A belt-driven generator on a mower deck stands in a bay that is open to the sky. It needs a roof against rain and hands.
- Heights are from the deck, and y is forward from the engine's shaft.
- The generator is 126 mm in diameter, its top is at 192, and it stands at y -295. To tension the belt, it slides back from there by up to 21 mm. Behind it, a wall crosses the bay at y -400.
- A relay, 38 mm in diameter and 108 high, stands beside it, 112 mm from the middle.
- Cables come in over the generator's top and need 35 mm.
- Both stand on a base whose upright sides are 276 mm apart outside and end 40 up. The base has M6 threads in each side at y -245 and -345, 21 up. At its foot, a bend and flange rise to about 8.
- The generator gives off some 370 W of heat.
- It must come off from above for belt work. 300 a year.

Rain comes from above and heat has to leave, so a U turned upside down suits: roof and two sides, open at front and rear for air and cables.

It is 1.52 mm S235, laser-cut and folded twice. The sides are 276 mm apart inside, the same as the base outside, so there is no play. Thin and 228 mm long, they spring apart by hand to go over the base, and the bolts draw them up to it. The relay keeps 7 mm of room. The roof's top is at 240 mm, which leaves 46 mm above the generator for the cables.

It runs from y -380 to -225 and is 155 mm long. With the generator at y -295, a roof from y -365 would cover its full 126 mm with 7 mm to spare at each end. But slid back by 21 mm to tension the belt, the generator reaches y -379 and would stand 14 mm out in the rain. The rear edge at y -380 covers it there too, with 1 mm to spare, and leaves 20 mm to the wall for air and cables.

The cables, up to 7 mm thick, come down from the wall at about y -380, just where that edge is. Their designer is asked to lead them 10 mm nearer the wall, at about y -390. The edge also gets a push-on rubber edging, so that it can't chafe them as the deck rises and falls. It runs across the roof and down both sides, and ends above the base, where the sides must lie flat. It stands out by some 2 mm, which leaves the cables about 4 mm of room in front and 6 mm to the wall.

The sides end at 12 mm, clear of the 8 mm bend at the base's foot, and overlap the base by 28 mm. Each has two 6.6 mm holes for the M6 bolts. With four bolts out, the cover lifts off upwards.

The model, in CadQuery:

```python
"""Generator cover."""

import cadquery as cq

T_THIN = 1.52
BEND = {T_THIN: 1.6}
CLEAR = {6: 6.6}
PLINTH_HALF = 138
COVER_TOP, COVER_Y, COVER_SCREW_Y, COVER_SCREW_Z = 240, (-380, -225), (-345, -245), 21  # it covers the generator slid fully back; rubber edging goes on the rear edge
COVER_BOTTOM = 12


def arch(half, top, radius):
    """A block the length of the cover, its two upper long edges rounded."""
    return (
        cq.Workplane("XY", origin=(0, rear, COVER_BOTTOM))
        .box(2 * half, front - rear, top - COVER_BOTTOM, centered=(True, False, False))
        .edges("|Y and >Z")
        .fillet(radius)
    )


half, (rear, front) = PLINTH_HALF + T_THIN, COVER_Y
screw_holes = (
    cq.Workplane("YZ")
    .pushPoints([(y, COVER_SCREW_Z) for y in COVER_SCREW_Y])
    .circle(CLEAR[6] / 2)
    .extrude(2 * half, both=True)
)

result = (
    arch(half, COVER_TOP, BEND[T_THIN] + T_THIN)
    .cut(arch(PLINTH_HALF, COVER_TOP - T_THIN, BEND[T_THIN]))
    .cut(screw_holes)
)
```
